- Anchors four thin wires inside a robot joint, so that a tug doesn't reach their plug on the circuit board.
- Datum: an M3 thread in the top face of an aluminium plate; x outward, z up.
- The plate is 3 mm thick and ends in a straight edge at x = 5.
- The board lies above it, from z = 10 to 11.6, and ends at x = 5 too.
- The housing's wall is at x = 15.
- The wires come up past both edges as a bundle 4.5 mm thick. They are to be tied at least 10 mm above the board, with a cable tie up to 3 mm wide.
- Tugs of 5 N in any direction. One screw only, and the post must not turn.
- 150 a year.

The thread lies under the board and the tie above it, so the post has to step out and round the board's edge. I give it a foot 4 thick on the plate and an upright 2.4 x 7, which stands 0.2 outside both edges and rises to 26.6. With the bundle on its outside it reaches about x = 12, clear of the wall.

One screw alone would let it swing. The upright therefore runs on 2 below the plate's top as a heel, and the heel bears on the straight edge.

The tie sits in a waist 3 high, cut 1 deep into each side at 22 to 25 above the plate; the head above keeps it from slipping off. A 5 N tug there bends the upright by about 15 MPa at the foot, which PA12 takes. Sintering makes heel, step and waist in one piece, without a mould for 150 a year.

The model, in CadQuery:

```python
"""Large wire post. It rises past the board's edge, and the bus wires from the branch are tied to its waist. Its heel hooks over the mounting plate's flat, so that it can't turn."""

import cadquery as cq

CLEAR = {2: 2.4, 3: 3.4, 4: 4.5, 5: 5.5, 6: 6.6, 8: 9, 10: 11}
BOARD_POST = 10
BOARD_T = 1.6
cap_post = 25

WIRE_POST_IN, WIRE_POST_T, WIRE_POST_W, WIRE_POST_FOOT, TIE_W = 5, 2.4, 7, 4, 3

face, waist = WIRE_POST_IN + 0.2, BOARD_POST + BOARD_T + 0.6 * cap_post - TIE_W
post = (
    cq.Workplane("XZ")
    .polyline([(-3.5, 0), (face, 0), (face, -2), (face + WIRE_POST_T, -2), (face + WIRE_POST_T, waist + TIE_W), (face, waist + TIE_W), (face, WIRE_POST_FOOT), (-3.5, WIRE_POST_FOOT)])
    .close()
    .extrude(WIRE_POST_W / 2, both=True)
)
notches = (
    cq.Workplane("XY", origin=(face, 0, waist))
    .pushPoints([(0, side * WIRE_POST_W / 2) for side in (-1, 1)])
    .box(4 * WIRE_POST_T, 2, TIE_W)
)
screw_hole = cq.Workplane("XY").circle(CLEAR[3] / 2).extrude(WIRE_POST_FOOT)

result = post.cut(notches).cut(screw_hole)
```
